Final gear and output shaft of a model servo. Millimetres up from the gear's underside.

- Driven by an 8-tooth pinion: module 0.7, 25° stub teeth, shift +0.2, centres 10.85, teeth 0 to 5.4; ratio 2.875:1.
- Bearings 6 × 10 × 3: one from 0 to 3, its inner ring on a fixed boss; one from 8.6 to 11.6, its outer ring in the cover.
- Sensor shaft from below: 3.2 across, 1.8 over two flats, tip at 6.0. It must follow without slack and come off by hand.
- O-ring 5.8 × 1 round the shaft at 12.3.
- Horn from 13.5 to 17.7: 25 teeth, 5.9 across; self-tapping screw, 2.6 to 3.
- Fixed stops, from 5.4 up and beyond 5.4 radius: faces 1.6 beside the radii at ±95°, counted from the side away from the pinion.
- Case wall at 8.7 radius. Above 5.4, a 14.7 wheel turns 10.85 away.
- 0.61 N m; 61 N sideways at 15.6. 50,000 yearly.

Teeth, stop lug, shaft and spline are one acetal moulding, so no joint carries the 0.61 N m. The wheel has 23 teeth and a 5.1 mm face. The lower bearing presses into a 9.98 mm seat inside it, with 2.1 mm of acetal left under the tooth roots. A shallow relief above keeps the gear off the inner ring.

The upper journal is 5.98 mm, so that bearing slips on, and the same size continues as the seal's track. Above it the spline grooves run out on a ramp that leads the O-ring on.

The sensor's slot is 0.1 mm clear all round, which makes it easy to enter but would leave about 4° of slack each way. Four short ribs press 0.04 mm each on the flats and remove it.

The lug is 3.2 mm wide to meet the stops at 95°, and reaches 7.3 mm. The horn's screw gets a 2.3 mm hole, 8 mm deep. Shear at the spline is about 19 MPa.

The model, in CadQuery:

```python
"""Output gear. Its origin is in its underside, with the lug toward +x; Z_ sizes are heights above the case's underside, 24.8 lower."""

import math
import cadquery as cq

DRAFT = 0.5
EDGE_R = 0.4
LEAD_IN = 0.3
INSIDE_R = 0.4
SHAFT_RAMP_L, SHAFT_RAMP_D = 0.8, 5.4  # the spline's grooves run out on a ramp that leads the ring onto its track
HOBBED = (20, 0.4, 1, (1.75, 1.9), 0.045)
MOULDED = (25, 0.2, 0.92, (1.57, 1.6), 0.06)  # stub teeth, equally strong on pinion and wheel, contact ratio 1.2
STAGE_1 = (0.3, 10, 50, 1.0, HOBBED)  # 2.8 N, 36 MPa
STAGE_2 = (0.4, 9, 36, 1.2, MOULDED)  # 10 N, 73 MPa
STAGE_3 = (0.5, 8, 28, 3.0, MOULDED)  # 34 N, 79 MPa
STAGE_4 = (0.7, 8, 23, 5.1, MOULDED)  # 76 N, 76 MPa
Z_DECK = 22
GEAR_GAP = 0.2
HOLE_SPARE = 0.3
OUTPUT_END_PLAY = 0.1
Z_FIRST = Z_DECK + GEAR_GAP
Z_SECOND = Z_FIRST + STAGE_1[3] + GEAR_GAP
Z_OUTPUT = Z_SECOND + STAGE_2[3] + GEAR_GAP
Z_THIRD_WHEEL = Z_OUTPUT + STAGE_4[3] + GEAR_GAP + OUTPUT_END_PLAY
Z_GEARS_TOP = Z_THIRD_WHEEL + STAGE_3[3]
SPLINE_TEETH, SPLINE_D, SPLINE_ROOT_D, SPLINE_L, Z_TIP = 25, 5.9, 5.5, 4.2, 42.5
HORN_HOLE_D, HORN_HOLE_DEPTH = 2.3, 8
BEARING_D = 6
BEARING_OD = 10
BEARING_W = 3
OUTER_RING_D = 8.9
SEAT_D, JOURNAL_D = BEARING_OD - 0.02, BEARING_D - 0.02  # outer rings are pressed in lightly, inner rings slip on
Z_UPPER_BEARING, HUB_D = Z_GEARS_TOP + GEAR_GAP, 6.6
LUG_W, LUG_H, LUG_REACH = 3.2, 2.7, 7.3
POT_SHAFT_D = 3.2
POT_FLATS = 1.8
Z_POT_TIP = 30.8
SLOT_PLAY, DRIVE_RIB_D, DRIVE_RIB_Y, DRIVE_RIB_L = 0.1, 0.6, 1.5, 1.5
DRIVE_RIB_CRUSH = 0.04  # each of the four ribs presses on a flat of the shaft, so that the feedback has no lost motion


def lean(height):
    """What a drafted face loses over that height."""
    return abs(height) * math.tan(math.radians(DRAFT))


def tip_radius(stage, wheel=True):
    module, pinion_teeth, wheel_teeth, _, (_, shift, addendum, *_) = stage
    return module * (wheel_teeth / 2 + addendum - shift if wheel else pinion_teeth / 2 + addendum + shift)


def polar(radius, angle):
    return radius * math.cos(angle), radius * math.sin(angle)


def turned_part(points):
    """Revolves a profile of (radius, z) points about the z axis."""
    return cq.Workplane("XZ").polyline(points).close().revolve(360, (0, 0, 0), (0, 1, 0))


def teeth(stage, wheel):
    """Involute outline with a tooth toward +x. Each root is one round that runs into both flanks."""
    module, count = stage[0], stage[1 + wheel]
    pressure_angle, pinion_shift, _, depths, backlash = stage[4]
    shift, alpha = -pinion_shift if wheel else pinion_shift, math.radians(pressure_angle)
    pitch_r, tip_r, step = module * count / 2, tip_radius(stage, wheel), 2 * math.pi / count
    base_r = pitch_r * math.cos(alpha)
    foot_r = tip_r - depths[wheel] * module
    thickness = module * (math.pi / 2 + 2 * shift * math.tan(alpha)) - backlash * wheel

    def roll(radius):
        return math.acos(min(1, base_r / radius))  # inside the base circle the flank is radial

    def half(radius):
        return thickness / (2 * pitch_r) + math.tan(alpha) - alpha - math.tan(roll(radius)) + roll(radius)

    gap = step / 2 - half(foot_r)
    slope = gap + roll(foot_r)
    root_r = foot_r * (math.cos(gap) - math.sin(gap) * (1 - math.sin(slope)) / math.cos(slope))
    # A wheel's flank is one arc, a pinion's two
    flank = [foot_r + (tip_r - foot_r) * part for part in ((0, 0.45, 1) if wheel else (0, 0.1, 0.3, 0.6, 1))]
    outline = cq.Workplane("XY").moveTo(*polar(foot_r, -half(foot_r)))
    for k in range(count):
        at = k * step
        rising, falling = ([polar(r, at + side * half(r)) for r in flank] for side in (-1, 1))
        points = [*rising, polar(tip_r, at), *falling[::-1], polar(root_r, at + step / 2), polar(foot_r, at + step - half(foot_r))]
        for start in range(0, len(points) - 1, 2):
            outline = outline.threePointArc(points[start + 1], points[start + 2])
    return outline.close()


def pot_flats(z, grow=0.0):
    r, x = (POT_SHAFT_D + grow) / 2, (POT_FLATS + grow) / 2
    y = math.sqrt(r**2 - x**2)
    return (
        cq.Workplane("XY", origin=(0, 0, z))
        .moveTo(x, -y)
        .lineTo(x, y)
        .threePointArc((0, r), (-x, y))
        .lineTo(-x, -y)
        .threePointArc((0, -r), (x, -y))
        .close()
    )


def spline_outline(z, inset=0.0):
    """Round crests and roots in turn."""
    quarter, pitch_r = math.pi / 2 / SPLINE_TEETH, (SPLINE_D + SPLINE_ROOT_D) / 4
    outline = cq.Workplane("XY", origin=(0, 0, z)).moveTo(*polar(pitch_r - inset, -quarter))
    for k in range(2 * SPLINE_TEETH):
        middle_r = (SPLINE_ROOT_D if k % 2 else SPLINE_D) / 2
        outline = outline.threePointArc(
            polar(middle_r - inset, 2 * k * quarter), polar(pitch_r - inset, (2 * k + 1) * quarter)
        )
    return outline.close()


# Heights above the gear's underside
face, tip = STAGE_4[3], Z_TIP - Z_OUTPUT
z_spline, z_hub = tip - SPLINE_L - SHAFT_RAMP_L, Z_UPPER_BEARING - OUTPUT_END_PLAY - Z_OUTPUT
track_l = z_spline - z_hub - BEARING_W

# Wheel, hub, stop lug, the upper bearing's journal, and the seal's track with its ramp
hub_r = (HUB_D + 0.05) / 2
shaft = turned_part([
    (0, face),
    (hub_r, face),
    (hub_r - lean(z_hub - face), z_hub),
    (JOURNAL_D / 2, z_hub),
    (JOURNAL_D / 2, z_hub + BEARING_W),
    (JOURNAL_D / 2 - lean(track_l), z_spline),
    (SHAFT_RAMP_D / 2, z_spline + SHAFT_RAMP_L),
    (0, z_spline + SHAFT_RAMP_L),
])
gear = (
    teeth(STAGE_4, wheel=True)
    .extrude(STAGE_4[3])
    .union(shaft)
    .edges(cq.selectors.BoxSelector((-4, -4, face - 0.1), (4, 4, face + 0.1), boundingbox=True))
    .fillet(INSIDE_R)
)
lug = cq.Workplane("XY", origin=(0, 0, face)).box(LUG_REACH, LUG_W, LUG_H, centered=(False, True, False))
gear = gear.union(lug)

# 25-tooth servo spline with its lead-in, and the hole for the horn's screw
spline_l = tip - z_spline
spline = cq.Workplane(
    obj=cq.Solid.makeLoft([spline_outline(z_spline).val(), spline_outline(tip, lean(spline_l)).val()])
)
spline_end_r = SPLINE_D / 2 - EDGE_R
spline = spline.intersect(
    turned_part([(0, z_spline), (spline_end_r + spline_l, z_spline), (spline_end_r, tip), (0, tip)])
)
horn_hole_r = (HORN_HOLE_D + lean(HORN_HOLE_DEPTH)) / 2
horn_hole = turned_part([
    (0, tip),
    (horn_hole_r, tip),
    (horn_hole_r - lean(HORN_HOLE_DEPTH), tip - HORN_HOLE_DEPTH),
    (0, tip - HORN_HOLE_DEPTH),
])
horn_lead_in = turned_part([
    (0, tip),
    (HORN_HOLE_D / 2 + LEAD_IN, tip),
    (HORN_HOLE_D / 2 - LEAD_IN, tip - 2 * LEAD_IN),
    (0, tip - 2 * LEAD_IN),
])
gear = gear.union(spline).cut(horn_hole).cut(horn_lead_in)

# Underside: the lower bearing's seat and a relief over its inner ring
slot = BEARING_W + GEAR_GAP
mouth_r, relief_r = BEARING_OD / 2 + LEAD_IN, (OUTER_RING_D - 0.3) / 2
gear = gear.cut(turned_part([
    (0, 0),
    (mouth_r, 0),
    (SEAT_D / 2, mouth_r - SEAT_D / 2),
    (SEAT_D / 2, BEARING_W),
    (relief_r, BEARING_W),
    (relief_r - lean(GEAR_GAP), slot),
    (0, slot),
]))

# The potentiometer's shaft slides in a slot that is clear all round, and is gripped by four short crush ribs
slot_end = Z_POT_TIP + HOLE_SPARE - Z_OUTPUT
slot_mouth = cq.Solid.makeLoft([
    pot_flats(slot, 2 * (SLOT_PLAY + LEAD_IN)).val(),
    pot_flats(slot + LEAD_IN, 2 * SLOT_PLAY).val(),
])
gear = gear.cut(pot_flats(slot, 2 * SLOT_PLAY).extrude(slot_end - slot)).cut(cq.Workplane(obj=slot_mouth))
z_rib = slot_end - DRIVE_RIB_L
rib = turned_part([
    (0, z_rib - DRIVE_RIB_D),
    (DRIVE_RIB_D / 4, z_rib - DRIVE_RIB_D),
    (DRIVE_RIB_D / 2, z_rib),
    (DRIVE_RIB_D / 2, slot_end),
    (0, slot_end),
]).val()
ribs = (
    cq.Workplane("XY")
    .rarray(POT_FLATS + DRIVE_RIB_D - 2 * DRIVE_RIB_CRUSH, DRIVE_RIB_Y, 2, 2)
    .eachpoint(lambda loc: rib.moved(loc))
)

result = gear.union(ribs)
```
